Before foam is poured under the chamber of an ultra-low freezer, the stainless chamber floor has to rest at its right height above the steel chest floor, and later the same supports back up the foam beneath the sample racks. The two faces are flat and parallel, 92.7 mm apart, and four supports stand between them, each centred 350 mm from an end of the chest and 250 mm from its front or back. Contents weigh up to 2500 N, so each may have to bear 625 N, with its top at -86 °C and its foot near 30 °C for years; 1600 are needed a year.

Pine suits a support that must be stiff yet lead little heat. I saw 60 x 60 mm stock into lengths of 92.7 mm, the distance between the two floors. Sawn this way, the grain stands upright, so the load runs along the wood's strong direction and the height changes least with moisture.

If the foam carried nothing, the pressure would be 625 N / 3600 mm² = 0.17 MPa, very little for pine along the grain. The wide, square foot also stands by itself while the chamber is lowered on.

Heat sets the other limit. At about 0.25 W/m K along the grain, one block leaks 0.25 x 0.0036 x 116 / 0.0927 = 1.1 W, and a larger plan would leak more in proportion. A solid steel block of this size would pass some 200 times as much. Plain ends are enough, as both faces are flat.

The model, in build123d:

```python
"""Spacer block."""

from build123d import *

BOTTOM = 25  # ground clearance over the sunk castors
RIM = BOTTOM + 800
FLOOR = 60
CHEST_FLOOR = 1.5
CHAMBER_H = 635
LINER = 0.8
LEDGE = RIM - 35
LINER_Z = LEDGE - CHAMBER_H
SPACER = 60  # blocks under the liner
FACES = {"X": (Plane.YZ, 1), "Y": (Plane.XZ, -1), "Z": (Plane.XY, 1)}


def along(axis, section, start, end):
    """A sketch, extruded along an axis. It is drawn in y, z for X; x, z for Y; x, y for Z."""
    plane, way = FACES[axis]
    return Part([Solid.extrude(plane.offset(way * start) * face, plane.z_dir * way * (end - start)) for face in section.faces()])


def pattern(sketch, spots):
    return Sketch([Pos(spot) * sketch.face() for spot in spots])


axis = "Z"
spots = [(0, 0)]
w = SPACER
h = SPACER
start = 0
end = LINER_Z - LINER - FLOOR - CHEST_FLOOR
r = 0

with BuildSketch() as s:
    RectangleRounded(w, h, r) if r else Rectangle(w, h)

result = along(axis, pattern(s.sketch, spots), start, end)
```
